A hand bender's wheel forms 12.7 mm tube to a 38.1 mm centreline radius through 180 degrees, plus a few for springback, is read every 15 degrees, and lets the tube's tail lean 10 degrees inward below zero. From its axis and the tube's plane, zero at left: a link runs 9.5 mm behind on a 12.63 mm shoulder screw, head 6.4 in front over a 24 mm wave washer 1.6 high; a 20.04 x 14.04 x 12 mm tenon (corners R3.5) presses in from behind, 15 left and 21.5 below, kept by a countersunk M6; a hook hangs 14.5 below on a vertical 7.87 mm shoulder screw, 1/4-20, 13 right and 1 behind, shoulder 9.9 mm inside, and shuts against a face 9.5 in front; a shoe passes at radius 41. The hook pulls 5.5 kN, the tenon twists with 109 N m; 3,000 a year, for damp vans.

The groove is an undercut all the way round, so at this volume I have the wheel investment cast in 42CrMo4 with groove and socket in place. It is quenched and tempered first; then only what fits or reads is milled, and it is blackened.

At 19 mm thick it leaves 3.1 mm of wall each side of the 12.8 mm groove. The walls run parallel past the tube's centre to a 39.5 mm rim, which keeps the tube from spreading and clears the shoe by 1.5 mm. The rim runs on 7 degrees beyond 0 and 180. There the groove widens to R6.7 and leans in 10 degrees.

A tail reaches 35.5 mm below the axis to surround the socket, which is 20 x 14 mm, so the tenon is 0.04 tight. The flat beside the tail carries the hook, with a close 7.9 mm seat so that the shoulder takes the pull and the thread doesn't. A sunken face saves metal. Thirteen ticks are cut into the rim's front.

CAD program (CadQuery, mm):

```python
"""Forming wheel."""

from math import cos, radians, sin
import cadquery as cq

BEND_R = 38.1
GROOVE_R = 6.4
THICK = 19  # of wheel and shoe
FACE = THICK / 2
TICK_W, TICK_DEEP = 1, 0.3
TAP_ROOM = 3  # drilled below a blind thread
INCH = 25.4
PIVOT = dict(head_d=19, head_h=8, key=INCH / 4, d=12.63, length=INCH * 5 / 8, thread=INCH * 3 / 8, pitch=INCH / 16, thread_l=INCH * 5 / 8)
HOOK_SCREW = dict(head_d=11.1, head_h=5.6, key=INCH * 5 / 32, d=7.87, length=INCH * 3 / 4, thread=INCH / 4, pitch=INCH / 20, thread_l=INCH * 7 / 16)
PIVOT_BORE = 12.7
PIVOT_WASHER = dict(bore=13, outside=24, thick=1.2, gap=1.6)
HOOK_WASHER = dict(bore=8.4, outside=15, thick=0.8, gap=1.15)  # 1.5 high when free
SEAT, SPOT_D = PIVOT["length"] - PIVOT_WASHER["gap"] - FACE, 24.6  # the pivot washer's seat: its height in front of the tube's plane, and its diameter
WHEEL_R, FLAT, WHEEL_CHAMFER = 39.5, 14.5, 0.5
RELIEF = 7  # degrees that the rim runs on past 0 and 180
RELIEF_DROP, RELIEF_LEAN, RELIEF_R = 4, 10, 6.7  # below 0 and 180 the groove widens and leans in, for loading and springback
RECESS_R, RECESS_DEEP, RECESS_RIM, RECESS_FILLET = 28, 4.2, 2, 2
WHEEL_TICKS, TICK_STEP, LONG_TICK, SHORT_TICK = 13, 15, 5.5, 4.5
TAIL_X, TAIL_DROP, TAIL_R = 0, 35.5, 4  # the tail takes the fixed handle
TENON_X = -15
TENON_W = 20
TENON_H = 14
TENON_R = 3.5
TENON_LEAD = 0.8
SOCKET_DEEP = 12.5
BOLT = dict(head_d=13.44, key=4, thread=6, pitch=1, length=16)  # ISO 10642 M6 x 16 keeps the tenon home
BOLT_HOLE = 6.6
BOLT_SUNK = 0.2
BOLT_SINK_R = BOLT["head_d"] / 2 + BOLT_SUNK
HANDLE_DROP = 21.5
INSIDE_R = 3
HOOK_T = 8
HOOK_AT = (13, 1)  # just behind the tube's line, so that the tube draws the hook shut
HOOK_SUNK = HOOK_SCREW["length"] - HOOK_T - HOOK_WASHER["gap"]  # the shoulder stands in a close seat and carries the load
HOOK_SEAT_D, HOOK_TAPPED, HOOK_TAP_DRILL = 7.9, 24, 5.1


def on_wheel(radius, angle):
    """The point at that reading of the wheel's scale."""
    return (-radius * cos(radians(angle)), radius * sin(radians(angle)))


def flank_x(drop):
    """Half the wheel's width, that far below its axis."""
    return (WHEEL_R - drop * sin(radians(RELIEF))) / cos(radians(RELIEF))


def wheel_blank(stock=0):
    """The wheel as cast, with that stock on its faces, round its groove and in its socket."""
    blank = (
        cq.Workplane("XY", origin=(0, 0, -FACE - stock))
        .moveTo(*on_wheel(WHEEL_R, 180 + RELIEF))
        .threePointArc(on_wheel(WHEEL_R, 90), on_wheel(WHEEL_R, -RELIEF))
        .lineTo(-flank_x(TAIL_DROP), -TAIL_DROP)
        .lineTo(TAIL_X, -TAIL_DROP)
        .lineTo(TAIL_X, -FLAT)
        .lineTo(flank_x(FLAT), -FLAT)
        .close()
        .extrude(THICK + 2 * stock)
    )
    blank = blank.edges("|Z").edges("<Y").fillet(TAIL_R)
    blank = blank.edges("|Z").edges(cq.selectors.NearestToPointSelector((TAIL_X, -FLAT, 0))).fillet(RECESS_FILLET)
    blank = blank.faces("<Z or >Z").edges().chamfer(WHEEL_CHAMFER + stock)

    floor = FACE - RECESS_DEEP
    recess = (
        cq.Workplane("XY", origin=(0, 0, floor))
        .moveTo(-RECESS_R, 0)
        .threePointArc((0, RECESS_R), (RECESS_R, 0))
        .lineTo(RECESS_R, RECESS_RIM - FLAT)
        .lineTo(-RECESS_R, RECESS_RIM - FLAT)
        .close()
        .extrude(THICK)
    )
    recess = recess.edges("|Z").edges("<Y").fillet(INSIDE_R)
    recess = recess.faces("<Z").edges().fillet(RECESS_FILLET)
    blank = blank.cut(recess)

    # U-groove round the wheel, and its relief at each end
    slot_x = BEND_R + GROOVE_R / 2
    groove_w = 2 * (GROOVE_R - stock)
    groove = (
        cq.Workplane("XZ", origin=(slot_x, 0, 0))
        .slot2D(GROOVE_R + groove_w, groove_w)
        .revolve(180, (-slot_x, 0, 0), (-slot_x, 1, 0))
    )
    ends = (
        cq.Workplane("XZ")
        .pushPoints([(-slot_x, 0), (slot_x, 0)])
        .slot2D(GROOVE_R + groove_w, groove_w)
        .extrude(RELIEF_DROP)
    )
    blank = blank.cut(groove.union(ends))
    for side in (-1, 1):
        profile = cq.Workplane("XZ", origin=(side * slot_x, -RELIEF_DROP, 0)).slot2D(GROOVE_R + 2 * RELIEF_R, 2 * RELIEF_R)
        lean = cq.Vector(*on_wheel(TAIL_DROP, side * RELIEF_LEAN - 90))
        blank = blank.cut(cq.Workplane(obj=cq.Solid.extrudeLinear(profile.val(), [], lean)))

    # Socket for the fixed handle
    socket = (
        cq.Workplane("XY", origin=(TENON_X, -HANDLE_DROP, SOCKET_DEEP - FACE))
        .rect(TENON_W - 2 * stock, TENON_H - 2 * stock)
        .extrude(-THICK)
        .edges("|Z")
        .fillet(TENON_R - stock)
    )
    if stock:
        socket = socket.faces(">Z").edges().fillet(TENON_LEAD)
    mouth = cq.selectors.BoxSelector(
        (TENON_X - TENON_W / 2 - 1, -HANDLE_DROP - TENON_H / 2 - 1, -THICK),
        (TENON_X + TENON_W / 2 + 1, -HANDLE_DROP + TENON_H / 2 + 1, 0),
    )
    return blank.cut(socket).faces("<Z").edges(mouth).chamfer(TENON_LEAD)


wheel = (
    wheel_blank()
    .copyWorkplane(cq.Workplane("XY", origin=(0, 0, FACE)))
    .pushPoints([(0, 0)])
    .cboreHole(PIVOT_BORE, SPOT_D, FACE - SEAT)
)
for i in range(WHEEL_TICKS):
    tick = (
        cq.Workplane("XY", origin=(WHEEL_R, 0, FACE))
        .slot2D(2 * (SHORT_TICK if i % 3 else LONG_TICK), TICK_W)
        .extrude(-TICK_DEEP)
        .rotate((0, 0, 0), (0, 0, 1), i * TICK_STEP)
    )
    wheel = wheel.cut(tick)
wheel = (
    wheel.copyWorkplane(cq.Workplane("XY", origin=(0, 0, FACE)))
    .pushPoints([(TENON_X, -HANDLE_DROP)])
    .cskHole(BOLT_HOLE, 2 * BOLT_SINK_R, 90)
)

# Seat and thread of the hook screw
hook_plane = cq.Workplane("XZ", origin=(HOOK_AT[0], -FLAT, -HOOK_AT[1]))
wheel = (
    wheel.copyWorkplane(hook_plane)
    .pushPoints([(0, 0)])
    .cboreHole(HOOK_SCREW["thread"], HOOK_SEAT_D, HOOK_SUNK, HOOK_TAPPED)
)
wheel = (
    wheel.copyWorkplane(hook_plane)
    .pushPoints([(0, 0)])
    .hole(HOOK_TAP_DRILL, HOOK_TAPPED + TAP_ROOM)
)

result = wheel
```
